A hand lever clamps pipette tips. It opens by a 120° swing toward the operator, and this right-hand crank turns the swing back into lift. Measure z outward from the bearing's flange, and angles from straight up toward the operator, with the lever locked.

- Bearing: bore 12, z 0 to 17.
- Fixed bronze washer: bore 12.1, z 19 to 20.5. Friction washer, which turns with the shaft: 9.1 mm square hole, z 20.5 to 22.
- Two disc springs: bore 12.2, z 22 to 24. They press the lever and the friction washer apart with 580 N, which the lever's screw holds.
- Lever: 9 mm square hole, z 24 to 28.5, flats along the lever, which points to -44°.
- Link: 57 mm long, eye bore 8, z -5 to -11. It drops about 7 mm as the lever opens, and its load must keep the lever locked.
- Stop pin: 10 mm, with an M4 thread and a 6.46 x 1.4 mm spigot, pointing outward at 22 mm radius and 120°.

Loads: 500 N in the link; 200 N at the handle, 265 mm out, shared by two cranks. 300 a year.

Shaft, web and crank pin are one piece of quenched and tempered 42CrMo4, so no joint between them has to carry the lever's torque.

- **Throw:** 5 mm. The pin goes from 5° behind the top to 115° in front, which gives 6.9 mm. Standing past dead centre, it is held locked by the link's pull.
- **Square:** 8.96 mm, from z = 20, so it already starts inside the bronze washer. Half of 200 N x 265 mm is 26.5 N·m, or about 180 MPa in shear.
- **Shaft:** 11.96 mm, running in the bearing. An M4 thread in its end holds the lever on.
- **Crank pin:** 7.96 mm, with a clip groove just past the link. 500 N acting 3.5 mm from the web bends it to 35 MPa.
- **Web:** 4.5 mm thick. A 14 mm wide lug carries the stop pin in a 6.5 mm recess, with a countersunk hole for its screw.

The shaft is turned on centre, square and web are milled, and the pin is turned in offset jaws.

CAD program (build123d, mm):

```python
"""Right eccentric."""

from math import cos, hypot, radians, sin, tan
from build123d import *

RUN = 0.04  # play of a running fit, taken off the shaft
PITCH = {2.5: 0.45, 3: 0.5, 4: 0.7, 5: 0.8, 8: 1.25}
CLEAR = {2.5: 2.9, 3: 3.4, 4: 4.5, 5: 5.5}
DRILL_POINT = 140
CLIP_GROOVE_D = 6
CLIP_GROOVE_W = 0.75
LEVER_ANGLE = 46
LEVER_SWING = 120
LEVER_IN = 97
SQUARE = 9
KEY_T = 4.5
SHAFT_D = 12
THROW, OVER_CENTRE, CRANK_PIN_D = 5, 5, 8
WEB_R = 10
WEB_T = 4.5
WEB_Y = 73
LUG_W = 14
STOP_RADIUS = 22
STOP_SPIGOT_D = 6.5
STOP_SPIGOT_L = 1.4
HUB_DISC_FITTED = 1
THRUST_T = 1.5
BRAKE_T = 1.5
THRUST_Y = LEVER_IN - 2 * HUB_DISC_FITTED - BRAKE_T - THRUST_T
CRANK_PIN_L, CLIP_AT = 8.7, 6.7
UP = (0, 0, 1)
DOWN = (0, 0, -1)
RIGHT = (0, 1, 0)
FORE = (1, 0, 0)


def place(origin, z_dir=UP, x_dir=None):
    return Plane(origin, x_dir or (RIGHT if z_dir[0] else FORE), z_dir).location


def on(way, level, points):
    """Places on the face that looks this way at this level; points are the two other coordinates."""
    axis = [abs(v) for v in way].index(1)
    return [place((*p[:axis], level, *p[axis:]), way) for p in points]


def polar(radius, angle):
    return radius * cos(radians(angle)), radius * sin(radians(angle))


class Round(BasePartObject):
    """A body of revolution about z through (diameter, z); it is closed along the axis unless it is a ring."""

    def __init__(self, *points, ring=False, mode=Mode.ADD):
        rim = list(points) if ring else [(0, points[0][1]), *points, (0, points[-1][1])]
        section = Face(Wire.make_polygon([(d / 2, 0, z) for d, z in dict.fromkeys(rim)]))
        super().__init__(Solid.revolve(section, 360, Axis.Z), mode=mode)


def point_of(d):
    return d / 2 / tan(radians(DRILL_POINT / 2))


class Drilled(Round):
    """A hole down -z: with a lead-in chamfer, a counterbore (diameter, depth) or a drill's point if asked."""

    def __init__(self, d, depth, lead=0, head=None, point=False):
        mouth = [(head[0], 0), (head[0], -head[1]), (d, -head[1])] if head else [(d + 2 * lead, 0), (d, -lead)]
        super().__init__(*mouth, (d, -depth), (0, -depth - point * point_of(d)), mode=Mode.SUBTRACT)


class Tapped(Round):
    """A thread down -z; a blind one has its pilot hole three pitches deeper."""

    def __init__(self, size, depth, through=False):
        core, floor = size - PITCH[size], -depth - 3 * PITCH[size]
        pilot = [] if through else [(core, -depth), (core, floor), (0, floor - point_of(core))]
        super().__init__((size, 0), (size, -depth), *pilot, mode=Mode.SUBTRACT)


SINK_M4 = (9.1 - CLEAR[4]) / 2
STOP_ANGLE = 180 - LEVER_SWING / 2
CRANK_PIN = polar(THROW, -OVER_CENTRE)
SHAFT_END = LEVER_IN + KEY_T - WEB_Y
SHAFT_L = THRUST_Y + THRUST_T - 0.5 - WEB_Y  # the square begins inside the bronze washer, which may wear
side = 1

d, pin, groove = SHAFT_D - RUN, CRANK_PIN_D - RUN, -WEB_T - CLIP_AT
with BuildPart() as shaft:
    with BuildSketch() as web:
        Circle(WEB_R)
        with Locations(polar(STOP_RADIUS / 2, STOP_ANGLE)):
            SlotCenterToCenter(STOP_RADIUS, LUG_W, rotation=STOP_ANGLE)
        fillet([v for v in web.vertices() if abs(hypot(v.X, v.Y) - WEB_R) < 0.01 and v.Y > 0.1], 3.5)
    extrude(amount=-WEB_T)
    Round((d, 0), (d, SHAFT_L))
    with BuildSketch(Plane.XY.offset(SHAFT_L)):
        Rectangle(SQUARE - RUN, SQUARE - RUN, rotation=LEVER_ANGLE)
        Circle(d / 2, mode=Mode.INTERSECT)
    extrude(amount=SHAFT_END - SHAFT_L)
    with Locations(CRANK_PIN):
        Round((pin, -WEB_T), (pin, groove), (CLIP_GROOVE_D, groove), (CLIP_GROOVE_D, groove - CLIP_GROOVE_W),
              (pin, groove - CLIP_GROOVE_W), (pin, -WEB_T - CRANK_PIN_L))
    with Locations(polar(STOP_RADIUS, STOP_ANGLE)):
        Drilled(STOP_SPIGOT_D, STOP_SPIGOT_L + 0.1)
    with Locations(*on(DOWN, -WEB_T, [polar(STOP_RADIUS, STOP_ANGLE)])):
        Drilled(CLEAR[4], WEB_T, lead=SINK_M4)
    with Locations((0, 0, SHAFT_END)):
        Tapped(4, 10)
    if side < 0:
        mirror(about=Plane.XZ, mode=Mode.REPLACE)

result = shaft.part
```
